- The latched lever of a breaker's trip mechanism. It holds up the contact toggle; when released, it lets the toggle collapse.
- Datum: its 6 mm pivot pin; x toward the line end, z forward.
- Toggle: a 5 mm pin at (-30, -10). Two links straddle the lever there, 4.2 mm between their faces. A 4 mm pin fixed in the lever at (-40, -10) limits their swing.
- Latch: pivot at (-67, -20), hooked over the lever at (-62.5, -8). The load there is 320 N, forward, and must itself push the latch open.
- Released, the lever turns 13.2° forward from the hook, which is 14.3° from its place at OFF, to a fixed 6 mm pin at (2.5, -19). The latch must stay aside meanwhile.
- Reset: a 5 mm pin on the handle, 44.5 mm from the handle's pivot at (-34, -33), presses the lever back as the handle moves to OFF. There the pin stands at (-41.5, 10.9) and holds the lever's nose 1.2 mm under the hook, so that the latch can catch. The toggle's two pins are given for this place of the lever.
- 1,000 a year, greased.

Every edge that works has its own task, so I cut the outline from flat steel by laser and finish only what matters. The plate is 4 mm thick, which leaves 0.1 mm to each link. Bending is mild: the hook's 320 N x 32 mm make 10 N m at the toggle pin, little for hardened steel.

The nose slopes 12°, like the hook. The load then opens the latch on an arm of 6.9 mm; a square face would give 4.5. Below the nose, the edge is an arc about the pivot, which holds the latch aside after a trip. A heel meets the fixed pin at 14.3° from the lever's place at OFF.

For reset, the handle's pin climbs a 44° ramp on the front edge. It then runs on an arc of 42 mm about the handle's pivot, so further travel holds the lever down without pressing it deeper.

C45 is hardened to 50 HRC against wear at the nose, whose face is ground. The holes for pivot and toggle pin are reamed 0.07 mm over size, because play would cost contact pressure.

CAD program (build123d, mm):

```python
"""Cradle. About its pivot, as the handle holds it at OFF. The nose lies under the hook, and after a trip the arc below it holds the hook aside; the heel ends the trip."""

from math import asin, atan2, cos, degrees, dist, radians, sin, tan
from build123d import *

SNUG = 0.07
HANDLE_SLOT = (60, 40)
SLOT_LIP = 3.2  # behind the grip at the slot's OFF end
GRIP_T = 14
GRIP_ROOT = 63.5
PIVOT = 5
FRAME_PIN = 6
LINK_PIN = 4
TOGGLE_PIN = (12, 71)
LINK_STOP_R = 10
HANDLE_PIN = (8, 48)
ANCHOR_R, ANCHOR_LEAD = 44.5, 17  # about the handle's pivot: the toggle snaps shut at 33 degrees from OFF, and open at 16
HANDLE_TRIPPED = 17
CRADLE_PIN, CRADLE_T, CRADLE_TRIP, CRADLE_STOP, CRADLE_HALF, CRADLE_R = (42, 81), 4, 14.3, (44.5, 62), 6, 2  # a trip opens the contacts fully, even with the toggle straight
CRADLE_BACK, CRADLE_BELLY, CRADLE_RAMP, CRADLE_DWELL, CRADLE_BEAK = 79, 64.5, 44, 1.5, 8  # the anchor pin resets it up the ramp, and holds it on the dwell
LATCH_PIN = (-25, 61)
HOOK_AT = (4.5, 12)
HOOK_SLOPE = 12  # of hook and nose: the cradle opens the latch on an arm of 6.9, even dry, up to a friction of 0.45
LATCH_PLAY = 1.2  # at the OFF end the handle takes the cradle's nose this far under the hook


def polar(origin, radius, angle):
    return origin[0] + radius * cos(radians(angle)), origin[1] + radius * sin(radians(angle))


def bearing(a, b):
    return degrees(atan2(b[1] - a[1], b[0] - a[0]))


def turned(point, angle, origin=(0, 0)):
    return polar(origin, dist((0, 0), point), bearing((0, 0), point) + angle)


def seen(point, origin, angle=0):
    """A point as a piece sees it that lies at the origin, turned by the angle."""
    return polar((0, 0), dist(origin, point), bearing(origin, point) - angle)


def tilt(point, level):
    """How far a point turns about (0, 0) until it stands at this level."""
    reach = dist((0, 0), point)
    return round(abs(degrees(asin(level / reach) - asin(point[1] / reach))), 2)


HANDLE_OFF = tilt((GRIP_ROOT, GRIP_T / 2), HANDLE_SLOT[0] / 2 - SLOT_LIP + HANDLE_PIN[0])  # each way from upright
ANCHOR_AT = polar((0, 0), ANCHOR_R, 90 - ANCHOR_LEAD)
ANCHOR = turned(ANCHOR_AT, HANDLE_OFF, HANDLE_PIN)
HOOKED = turned(HOOK_AT, 0, LATCH_PIN)
CRADLE_LATCHED = round(degrees(LATCH_PLAY / dist(CRADLE_PIN, HOOKED)), 2)
NOSE = seen(HOOKED, CRADLE_PIN, -CRADLE_LATCHED)


def pierce(plane, spots, d, reach=8):
    """Cuts round holes, to this reach on both sides of the plane."""
    with Locations(*[plane.location * Pos(*spot) for spot in spots]):
        Cylinder(d / 2, 2 * reach, mode=Mode.SUBTRACT)


nose_x, reach, pivot = NOSE[0], dist((0, 0), NOSE), seen(HANDLE_PIN, CRADLE_PIN)
back, belly, eye_x = CRADLE_BACK - CRADLE_PIN[1], CRADLE_BELLY - CRADLE_PIN[1], TOGGLE_PIN[0] - CRADLE_PIN[0]
ramp = polar(seen(turned(ANCHOR_AT, HANDLE_OFF - HANDLE_TRIPPED, HANDLE_PIN), CRADLE_PIN, -CRADLE_TRIP), -PIVOT / 2, 90 - CRADLE_RAMP)
root, dwell = (ramp[0] + (ramp[1] - back) / tan(radians(CRADLE_RAMP)), back), ANCHOR_R - PIVOT / 2
crest = polar(pivot, dwell, bearing(HANDLE_PIN, ANCHOR) + CRADLE_DWELL)
stop_x, stop_z = seen(CRADLE_STOP, CRADLE_PIN, -CRADLE_TRIP)
heel, chin, beak = stop_x + FRAME_PIN / 2, turned(NOSE, CRADLE_TRIP + 1), polar(NOSE, CRADLE_BEAK, HOOK_SLOPE)
corners = [(chin[0] + CRADLE_HALF / 2, chin[1]), (nose_x + 2 * CRADLE_BEAK, belly), (eye_x + CRADLE_HALF, belly), (0, -1.5 * CRADLE_HALF), (heel, stop_z + FRAME_PIN),
           (heel, stop_z - FRAME_PIN / 2), (heel + CRADLE_HALF, stop_z - FRAME_PIN / 2), (heel + CRADLE_HALF, stop_z + FRAME_PIN), (CRADLE_HALF - 1, 1)]
with BuildPart() as cradle:
    with BuildSketch(Plane.XZ) as outline:
        Polygon(root, polar(root, 30, 180 - CRADLE_RAMP), polar(crest, 5, 90), crest, beak, (eye_x, belly), align=None)
        with Locations(pivot):
            Circle(dwell, mode=Mode.INTERSECT)
        Polygon(beak, polar(NOSE, -1, HOOK_SLOPE), (nose_x - 1, chin[1]), *corners, (0, back), root, align=None)
        Circle(reach, mode=Mode.INTERSECT)
        fillet([outline.vertices().sort_by_distance(corner)[0] for corner in [*corners[1:-1], root]], CRADLE_R)
        Circle(CRADLE_HALF)
    extrude(amount=CRADLE_T / 2, both=True)
    pierce(Plane.XZ, [(0, 0)], FRAME_PIN + SNUG)
    pierce(Plane.XZ, [seen(TOGGLE_PIN, CRADLE_PIN)], PIVOT + SNUG)
    pierce(Plane.XZ, [(eye_x - LINK_STOP_R, TOGGLE_PIN[1] - CRADLE_PIN[1])], LINK_PIN)

result = cradle.part
```
